An upright housing is wanted for a 40 mm lifting pin that rises 60 mm and, when a cart brakes, is pushed sideways with 400 N at a point 192 mm above the housing's foot. Heights from that foot: a 43.4 mm nut flange under the pin, cut flat at the front 20.5 mm from the axis, travels with its top from 14 to 74 mm, where it must be stopped against 3.6 kN; a 6 mm guide screw in the nut points forward and travels from 9 to 69; a cover collar sits on top at 138, on M4 screws at ±21 by ±21 mm, and its 43.8 mm spigot reaches 7 mm down the bore onto a felt ring 4 mm high. The foot stands in a 48 mm recess 2.3 mm deep with M5 screws at ±21 by ±21, two proximity switches (12 x 30 x 8, each on two M3 screws 3 and 11 mm from its middle) watch the guide screw's head at both ends of its travel, from its left in one half of the housings and from its right in the other, a motor's side is 29 mm from the pin's axis, and 60 housings are made a year.

The side load settles the guide. I use a bought composite bush, 40 x 44 x 50, and put its top 127 mm up, as high as felt and collar allow. The load is then 65 mm above it, and the bush's upper end takes 400 × 115 / 50 = 920 N.

Around the 44 mm bore, a 54 mm square leaves 5 mm of wall, corners for the screws and a flat front for the switches. It also clears the motor by 2 mm. The body is aluminium 6061-T6, sawn from square bar, milled and anodised.

Between bush and nut a 3 mm ledge with a 41 mm hole stays standing. It seats the bush above and stops the nut below, on a ring of about 150 mm², so 3.6 kN press with 24 MPa. The guide slot is 6.1 mm wide and longer than the travel, so the screw never hits its ends. A 48 mm spigot centres the foot.

The part in FreeCAD (millimetres):

```python
"""Jack body, with z = 0 at its foot and its front at -y.

PAN_TOP, BODY_TOP, LIMITS and the names that end in _Z are heights above the ground, which lies 74 below the foot.
"""

import FreeCAD as App
import Part
from FreeCAD import Vector

SIDES = (1, -1)
CHAMFER = 0.5
PLAY = 0.04  # comes off a shaft that runs or slides


def corners(x, y, centre=(0, 0)):
    return [(centre[0] + a * x, centre[1] + b * y) for a in SIDES for b in SIDES]


FLOOR_Z = 24
PAN_T = 4
PAN_TOP = FLOOR_Z + PAN_T
STROKE = 60
CASE_H = 34
LID_T = 12
NECK_BEARING = (17, 30, 7)
BODY_W, BODY_R, BODY_TOP, LEDGE, SPIGOT, BODY_SCREWS, BODY_TAP = 54, 2, 212, (41, 3), (48, 2), corners(21, 21), 11
PIN_BUSH = (40, 44, 50)
COLLAR_TAP = 9
NUT_BOSS = (21, 9)
NUT_FLANGE = (43.4, 10)
GUIDE = (6, 10)
LIMIT_X = 12.5
LIMIT_OFFSET = 9
LIMIT_HOLES = (3, 11)
LIMIT_TAP = 5.5
LID_Z = PAN_TOP + CASE_H
BODY_Z = LID_Z + LID_T
NUT_Z = LID_Z + NECK_BEARING[2] + NUT_BOSS[1]  # down, the nut's boss lands on the neck bearing's inner ring
PIN_Z = NUT_Z + NUT_FLANGE[1]
GUIDE_Z = NUT_Z + NUT_FLANGE[1] / 2
LEDGE_Z = PIN_Z + STROKE  # up, the nut's flange lands under this ledge
BUSH_Z = LEDGE_Z + LEDGE[1]
GUIDE_SLOT = (STROKE + 3, GUIDE[0] + 0.1)
LIMITS = [(GUIDE_Z + LIMIT_OFFSET, 1), (GUIDE_Z + STROKE - LIMIT_OFFSET, -1)]  # height of a switch's middle, and its way up


def rim(part, diameter, z):
    """The round edges of that diameter at that height."""
    return [e for e in part.Edges if isinstance(e.Curve, Part.Circle)
            and abs(2 * e.Curve.Radius - diameter) < 0.005 and abs(e.Curve.Center.z - z) < 0.005]


LIMIT_TAPS = [(s * LIMIT_X, z + way * v - BODY_Z) for s in SIDES for z, way in LIMITS for v in LIMIT_HOLES]

tall = BODY_TOP - BODY_Z
body = Part.makeBox(BODY_W, BODY_W, tall, Vector(-BODY_W / 2, -BODY_W / 2, 0))
body = body.makeFillet(BODY_R, [e for e in body.Edges if abs(e.Length - tall) < 0.005])
foot = Vector(0, 0, -SPIGOT[1])
body = body.fuse(Part.makeCylinder((SPIGOT[0] - PLAY) / 2, SPIGOT[1], foot)).removeSplitter()

body = body.cut(Part.makeCylinder(LEDGE[0] / 2, tall + SPIGOT[1], foot))
body = body.cut(Part.makeCylinder(PIN_BUSH[1] / 2, BODY_TOP - BUSH_Z, Vector(0, 0, BUSH_Z - BODY_Z)))
for x, y in BODY_SCREWS:
    body = body.cut(Part.makeCylinder(4 / 2, COLLAR_TAP, Vector(x, y, tall - COLLAR_TAP)))
body = body.makeChamfer(CHAMFER, rim(body, PIN_BUSH[1], tall))

# room for the nut
body = body.cut(Part.makeCylinder(PIN_BUSH[1] / 2, LEDGE_Z - BODY_Z + SPIGOT[1], foot))
for x, y in BODY_SCREWS:
    body = body.cut(Part.makeCylinder(5 / 2, BODY_TAP, Vector(x, y, 0)))

# the guide screw runs here and keeps the pin from turning; it reaches neither end
r = GUIDE_SLOT[1] / 2
middle = GUIDE_Z - BODY_Z + STROKE / 2
low = middle - GUIDE_SLOT[0] / 2
high = middle + GUIDE_SLOT[0] / 2
slot = Part.Wire([
    Part.LineSegment(Vector(r, 0, low), Vector(r, 0, high)).toShape(),
    Part.Arc(Vector(r, 0, high), Vector(0, 0, high + r), Vector(-r, 0, high)).toShape(),
    Part.LineSegment(Vector(-r, 0, high), Vector(-r, 0, low)).toShape(),
    Part.Arc(Vector(-r, 0, low), Vector(0, 0, low - r), Vector(r, 0, low)).toShape(),
])
body = body.cut(Part.Face(slot).extrude(Vector(0, -BODY_W, 0)))

for x, z in LIMIT_TAPS:
    body = body.cut(Part.makeCylinder(3 / 2, LIMIT_TAP, Vector(x, -BODY_W / 2, z), Vector(0, 1, 0)))

result = body
Part.show(result)
```
